- Four equal links let the brush deck of a floor scrubber rise and fall while it stays level.
- Pivots: one on the frame, one on the deck, 230 mm apart lengthwise. The deck's pivot is 25 mm lower with the brushes down and 25 mm higher with them raised.
- Each pivot is a shoulder screw, 10 mm in diameter and 10 mm long under its head, with a flanged polymer bush of 12 mm outside diameter.
- Load: if one brush catches on a sill at full drive, about 2,300 N presses along a single link.
- Motion: about 6 degrees each way, a few times an hour.
- Dirty water and disinfectant run over it all day.
- Required: 1,200 a year.

The two end positions set the length: √(230² + 25²) = 231.4 mm between centres, the same for raised and lowered.

A flat bar with round ends does the job. I laser cut it from 6 mm stainless 304, which needs no coating that the water could creep under. The holes are then drilled and reamed to 12 mm, because the bushes are pressed in and the four links must match for the deck to stay level.

The bar is 26 mm wide, so 7 mm of steel remains on each side of a hole: 2,300 / (14 × 6) = 27 MPa. As the load presses, buckling counts too. Over 231 mm the 6 mm thickness bears about 17 kN, seven times the load. The 6 mm also leave room on the 10 mm shoulder for the bush's flange and some end play.

CAD program (CadQuery, mm):

```python
"""Link."""

import math
import cadquery as cq

DECK_LIFT = 50
LINK_DECK_Y = -145
LINK_FRAME_Y = 85
LINK_T = 6
BUSH_D = 12
LINK_LENGTH = math.hypot(LINK_FRAME_Y - LINK_DECK_Y, DECK_LIFT / 2)

link = (
    cq.Workplane("XY", origin=(LINK_LENGTH / 2, 0, 0))
    .slot2D(LINK_LENGTH + 26, 26)
    .pushPoints([(-LINK_LENGTH / 2, 0), (LINK_LENGTH / 2, 0)])
    .circle(BUSH_D / 2)
    .extrude(LINK_T)
)

result = link
```
